Please design the seal between the chassis ends and their screwed covers; 100 a year. Rain and wheel spray strike the joint, and the front one is opened at every battery change. The cover is a flat plate, 250 x 76 mm with 3 mm corners, and its centre is the datum. The frame behind it has an opening 198 mm wide, from 26 mm below the datum to 33 mm above. Four M4 screws stand at 110.5 mm to either side and 22 mm above and below. Each passes through a steel spacer, 8 mm across and 2 mm long, which sets the gap between cover and frame. The 5 mm cover must not bow between its screws.

Four screws on a plate 250 mm long can't press hard rubber evenly, so the seal has to be soft. Closed-cell EPDM sponge takes little force, keeps water out of its own cells and stands up to weather.

The gap is 2 mm. A 3 mm sheet is squeezed by a third, and the spacers stop a strong hand from crushing it further.

The outline follows the cover and the inside follows the frame's opening. That leaves 26 mm of sponge at the sides, 12 mm below and 5 mm above, the narrowest place. The screw holes are 8 mm, so that the spacers pass through and bear metal on metal. At least 7 mm of sponge remains between each hole and the opening.

It is laser-cut from flat sheet, which needs no die. One face is glued to the cover, so that the seal comes off with it at a battery change and goes back in its place.

CAD program (FreeCAD, mm):

```python
"""Cover gasket, drawn lying flat: the cover's centre is at x = y = 0, and +y is up on the robot."""

import FreeCAD as App
import Part
from FreeCAD import Vector

PAN_W = 250
PAN_Z = 212
PAN_T = 3
FLOOR_Z = PAN_Z + PAN_T
FRAME_OPEN_W = 198
FRAME_OPEN_TOP = 282
SILL = 8
COVER_Z = 249
COVER_H = 76
GASKET_T = 3
COVER_SPACER_D = 8
COVER_SCREWS = [(x, z) for x in (-110.5, 110.5) for z in (-22, 22)]
BATTERY_Z = FLOOR_Z + SILL


def rounded_plate(width, height, radius, y=0):
    plate = Part.makeBox(width, height, GASKET_T, Vector(-width / 2, y - height / 2, 0))
    corners = [e for e in plate.Edges if e.BoundBox.ZLength > GASKET_T / 2]
    return plate.makeFillet(radius, corners)


def frame_opening():
    return rounded_plate(FRAME_OPEN_W, FRAME_OPEN_TOP - BATTERY_Z, 2, (BATTERY_Z + FRAME_OPEN_TOP) / 2 - COVER_Z)


gasket = rounded_plate(PAN_W, COVER_H, 3)
gasket = gasket.cut(frame_opening())
for x, y in COVER_SCREWS:
    gasket = gasket.cut(Part.makeCylinder(COVER_SPACER_D / 2, GASKET_T, Vector(x, y, 0)))

result = gasket
Part.show(result)
```
